- The neck of a glove port, on the inside of an acid cabinet's door. An operator works through it in a sealed glove.
- Datum: the port's centre, on the plane where the part meets a 2 mm soft gasket. Door and gasket have an upright oval opening of 130 × 250 mm.
- Twelve M5 screws come through from outside and end 6 mm past the datum plane. Five lie round each end at 45° steps, on a radius of 78.5 about points 60 above and below centre. One lies at each side at mid-height. No fumes may leak out along them.
- The glove's cuff fits an oval of 142 × 262 and ends in a bead 5 wide and 5 thick.
- A clamp ring 12 thick squeezes the bead. While the glove is put on, the ring waits on the neck between door and bead.
- Someone may lean on the port with 300 N.
- Acid and ammonia fumes.
- 80 needed yearly.

This part has to seal to the door, hold a glove and leave room for the clamp. One piece of polypropylene does it, which stands the fumes and leaves no joint between flange and neck. The plate is drilled, turned over and routed, and a disc cutter undercuts the groove.

The flange is 184 × 304 mm and 14 thick. Its screw holes are blind, 10 deep for 8 mm threaded inserts. Through holes would open a path from the cabinet past the gasket. A lean of 300 N averages only 25 N a screw.

The neck has a 6 mm wall. Its groove is 5 wide and 2 deep, which holds the bead endways, leaves 4 of wall and lets 3 of the bead stand out for the clamp to squeeze. The groove starts 14 behind the flange, so the 12 mm ring can wait there out of the glove's way.

The neck's free end is routed to a 2 mm radius inside and out. The glove is stretched over these edges and a leaning arm presses the sleeve on them; left sharp, they could cut it and expose the operator to acid. The rounding leaves 5 of the 7 mm land behind the groove, and 2 of the 6 mm wall flat at the end.

The model, in FreeCAD:

```python
"""Port body."""

import math

import FreeCAD as App
import Part
from FreeCAD import Vector

PORT_RUN = 120  # straight part of the oval
PORT_BORE, PORT_RING, PORT_CIRCLE = 130, 184, 157
PORT_FLANGE, PORT_DEPTH, PORT_COLLAR = 14, 40, 142
PORT_INSERT, PORT_INSERT_HOLE = (6, 8), 10  # blind, so that no screw hole passes the gaskets
PORT_GROOVE = (28, 5, 2)  # from the gasket, wide, deep
PORT_ROUND = 2  # radius of both edges at the neck's free end, so that they can't cut the glove


def polar(radius, angle):
    return radius * math.cos(math.radians(angle)), radius * math.sin(math.radians(angle))


PORT_SCREWS = [(x, end * (y + PORT_RUN / 2)) for end in (-1, 1) for x, y in (polar(PORT_CIRCLE / 2, a) for a in range(0, 181, 45))] + [(-PORT_CIRCLE / 2, 0), (PORT_CIRCLE / 2, 0)]


def oval(width, z0, z1):
    """The upright oval of a glove port."""
    r, y = width / 2, PORT_RUN / 2
    outline = Part.Wire([
        Part.Arc(Vector(r, y, z0), Vector(0, y + r, z0), Vector(-r, y, z0)).toShape(),
        Part.LineSegment(Vector(-r, y, z0), Vector(-r, -y, z0)).toShape(),
        Part.Arc(Vector(-r, -y, z0), Vector(0, -y - r, z0), Vector(r, -y, z0)).toShape(),
        Part.LineSegment(Vector(r, -y, z0), Vector(r, y, z0)).toShape(),
    ])
    return Part.Face(outline).extrude(Vector(0, 0, z1 - z0))


at, wide, deep = PORT_GROOVE
part = oval(PORT_RING, 0, PORT_FLANGE).multiFuse([
    oval(PORT_COLLAR, PORT_FLANGE, at),
    oval(PORT_COLLAR - 2 * deep, at, at + wide),  # takes the glove's bead
    oval(PORT_COLLAR, at + wide, PORT_DEPTH),
]).removeSplitter()
part = part.cut(oval(PORT_BORE, 0, PORT_DEPTH))
part = part.makeFillet(PORT_ROUND, [edge for edge in part.Edges if edge.BoundBox.ZMin > PORT_DEPTH - 1])
part = part.cut([Part.makeCylinder(PORT_INSERT[0] / 2, PORT_INSERT_HOLE, Vector(x, y, 0)) for x, y in PORT_SCREWS])

result = part.removeSplitter()
Part.show(result)
```
